Cooling air enters a robot's base through its floor, from below. This part hangs under one inlet, holds a 12 mm thick foam filter up against the floor and keeps it from view. Measured from the inlet's centre on the floor's underside, there is an M6 thread in the middle, 8 mm deep, and five 14 mm air holes lie on a 20 mm radius. On the side away from the robot's middle, the flat of the floor ends 25.6 mm from that centre and curves up into the side wall. A fan draws up to 21 m³/h through each inlet. The hall is dry, with carton dust, and fitters must be able to change the foam with one tool. The yearly need is 600.

One central M6 screw makes the filter a one-tool job, so the cap is a round dish on a 20 mm post. The dish is 84 mm across and 12 mm high with 3 mm walls. The post stands 3 mm above the rim and bears on the floor, which leaves a slot all round. At the rim's inside, under a flat floor, that slot is π × 78 × 3 = 735 mm², close to the 770 mm² of the five holes. Air passes both in turn, so a slot of that size about doubles the holes' loss, and the foam adds its own. On the outer side, where the floor curves up, the slot is wider and up to 13 mm of the foam lies bare on top; that eases the loss but doesn't remove it. If the base needs more air, a rim 3 mm lower doubles the slot and keeps the same foam. The hollow is 9 mm deep; with the slot that makes the foam's 12 mm.

I turn it from 6061 bar, mill out the hollow and anodise it black. At 600 a year it needs no mould. A counterbore 11 mm wide and 6 mm deep hides the screw's head, and a 2 mm radius rounds the lower edge.

CAD program (CadQuery, mm):

```python
"""Vent cap. Air passes over its rim into the holes of the floor. z = 0 is the dish's underside, 15 below the floor's."""

import cadquery as cq

CLEAR = {3: 3.4, 4: 4.5, 5: 5.5, 6: 6.6, 16: 17.5}
VENT_D, VENT_H, VENT_WALL, VENT_POST, VENT_GAP = 84, 12, 3, 20, 3
VENT_COUNTERBORE, VENT_EDGE = (11, 6), 2

rim, post, hole, sink = VENT_D / 2, VENT_POST / 2, CLEAR[6] / 2, VENT_COUNTERBORE[0] / 2

hollow = (
    cq.Workplane("XY", origin=(0, 0, VENT_WALL))
    .circle(VENT_D / 2 - VENT_WALL)
    .circle(post)
    .extrude(VENT_H - VENT_WALL)
)

cap = (
    cq.Workplane("XZ")
    .moveTo(sink, 0)
    .lineTo(rim - VENT_EDGE, 0)
    .tangentArcPoint((rim, VENT_EDGE), relative=False)
    .lineTo(rim, VENT_H)
    .lineTo(post, VENT_H)
    .lineTo(post, VENT_H + VENT_GAP)
    .lineTo(hole, VENT_H + VENT_GAP)
    .lineTo(hole, VENT_COUNTERBORE[1])
    .lineTo(sink, VENT_COUNTERBORE[1])
    .close()
    .revolve(360, (0, 0, 0), (0, 1, 0))
    .cut(hollow)
)

result = cap
```
